The equipment tub of our survey boat needs a front wall. Liquid foam is poured between it and the bow up to z −5, and must not run in among the instruments. In mm, with x aft from the bow, y from the centre line and z up from the hull's top edge:

The wall's front face is at x 218, and 3 mm is free behind it. The hull's inside there is at z −94 on the centre line, −90 at y ±30 and −76 at y ±92. Side panels 3 thick have their inner faces at y ±92, with slots 8.2 high at z −56 and −22. An aluminium floor plate 2 thick lies on z −78 and enters the wall with two tabs, 16 wide, at y ±30. The whole is glued. We build 200 boats a year.

This is a flat dam, so I cut it from 3 mm ABS sheet, which glues to the hull and fills the room given. Its lower edge follows the vee of the hull, so the glue has only a thin line to close against the foam. The top is at z −5, the height of the pour.

Two tabs on each side, 8 mm high and 34 mm apart between centres, enter the side panels. One would place the wall but let it tilt; two hold it upright while the glue sets.

The floor plate's tabs get slots of 16.2 x 2.2 mm, so 0.1 mm a side is left for the glue to fill. At least 10 mm of sheet remains under each slot. There are no other openings, because each would have to be sealed before the pour.

The part in OpenSCAD (millimetres):

```openscad
// Bow bulkhead, drawn lying flat: its x is the boat's y, its y is the boat's z, and its z runs aft from the front face, at the boat's x 218.

$fn = 96;

WALL = 2.5;
KEEL_Z = -130;
DEADRISE = 12.5;
KEEL_RADIUS = 120;
FOREFOOT = [[0, -10], [110, -82], [300, -130], [520, KEEL_Z]];  // the keel's curve up to the stem: x, z of its poles
TUB_X = 221;  // the tub's front end
TUB_Y = 92;
TUB_TOP = -5;
PANEL = 3;
FLOOR = -78;  // the top of the frames
SHEET = 2;
BULKHEAD_X = TUB_X - PANEL;
BULKHEAD_TABS = [-56, -22];
TAB_HIGH = 8;
TAB_WIDE = 16;
TAB_PLAY = 0.2;
NOSE_TAB_Y = 30;

// The keel's curve, and its unit tangent, as [x, z] at t from 0 to 1.
function keel(t) =
    let (u = 1 - t, p = FOREFOOT)
    u * u * u * p[0] + 3 * u * u * t * p[1] + 3 * u * t * t * p[2] + t * t * t * p[3];

function heading(t) =
    let (u = 1 - t, p = FOREFOOT,
         d = u * u * (p[1] - p[0]) + 2 * u * t * (p[2] - p[1]) + t * t * (p[3] - p[2]))
    d / norm(d);

// The vee section square to the keel: height of the bottom's inside above the keel, at y.
function vee(y) =
    let (r = KEEL_RADIUS - WALL)
    abs(y) < r * sin(DEADRISE)
        ? KEEL_RADIUS - sqrt(r * r - y * y)
        : WALL / cos(DEADRISE) - KEEL_RADIUS * (1 / cos(DEADRISE) - 1) + abs(y) * tan(DEADRISE);

// The boat's z where the line at this rise above the keel crosses the bulkhead, found by halving.
function bottom_z(rise, low = 0, high = 1, steps = 40) =
    let (t = (low + high) / 2,
         h = heading(t),
         p = keel(t) + rise * [-h[1], h[0]])
    steps == 0 ? p[1]
    : p[0] < BULKHEAD_X ? bottom_z(rise, t, high, steps - 1)
    : bottom_z(rise, low, t, steps - 1);

// A panel between the girders, from the bottom up to top, with a tab on each side at the heights tabs.
module cross_panel(top, tabs) {
    polygon(concat(
        [for (y = [-TUB_Y : 1 : TUB_Y]) [y, bottom_z(vee(y))]],
        [[TUB_Y, top], [-TUB_Y, top]]
    ));
    for (z = tabs)
        translate([0, z])
            square([2 * (TUB_Y + PANEL), TAB_HIGH], center = true);
}

linear_extrude(PANEL)
    difference() {
        cross_panel(TUB_TOP, BULKHEAD_TABS);
        for (side = [-1, 1])
            translate([side * NOSE_TAB_Y, FLOOR + SHEET / 2])
                square([TAB_WIDE + TAB_PLAY, SHEET + TAB_PLAY], center = true);
    }
```
